Water must not creep between a fan motor and the wiring box screwed on top of it. The motor offers a flat round face of 62 mm diameter, and the box's floor stops 2.1 mm above it on four round spacers, 9 mm across, at (±20, 9) and (±9, -20) mm from the axis. Through the seal pass the shaft's end, under a cap of 21 mm inside diameter on the axis, and the leads and earth screw, in a round-ended window 30 × 12 mm centred at (0, 20). It works from -25 to +40 °C, and 50,000 a year are needed.

The gap is fixed by hard spacers, so the thickness alone decides how far the seal is squeezed. A 3 mm sheet in a 2.1 mm gap is compressed by 30%: enough to follow a moulded floor, with little force on it. Closed-cell EPDM foam suits this, since it doesn't soak up water and stays soft in the cold.

The outline uses the whole 62 mm face. Inside it are the 21 mm hole for the shaft, the window and four 9 mm holes that fit round the spacers. Each opening is thus ringed by foam of its own, and water that gets in along the shaft can't reach the leads.

The narrowest web, between the window's end and the outside, is about 3 mm wide, as much as the sheet is thick. It survives cutting and handling. All edges are square to the sheet, so a steel-rule die cuts the piece in one stroke.

The model, in OpenSCAD:

```openscad
// Base gasket.

$fn = 96;

DECK_D = 62;
BOSS_D = 9;
BOX_SCREWS = [[20, 9], [-20, 9], [-9, -20], [9, -20]];
LEAD_AT = [-9, 20];
EARTH_AT = [9, 20];
GASKET_T = 3;
CAP_D = 21;
WINDOW_W = 12;

// Leads and earth screw come up through it.
module floor_window() {
    hull()
        for (p = [LEAD_AT, EARTH_AT])
            translate(p) circle(d = WINDOW_W);
}

module gasket() {
    linear_extrude(GASKET_T)
        difference() {
            circle(d = DECK_D, $fn = 192);
            circle(d = CAP_D);
            for (p = BOX_SCREWS)
                translate(p) circle(d = BOSS_D);
            floor_window();
        }
}

gasket();
```
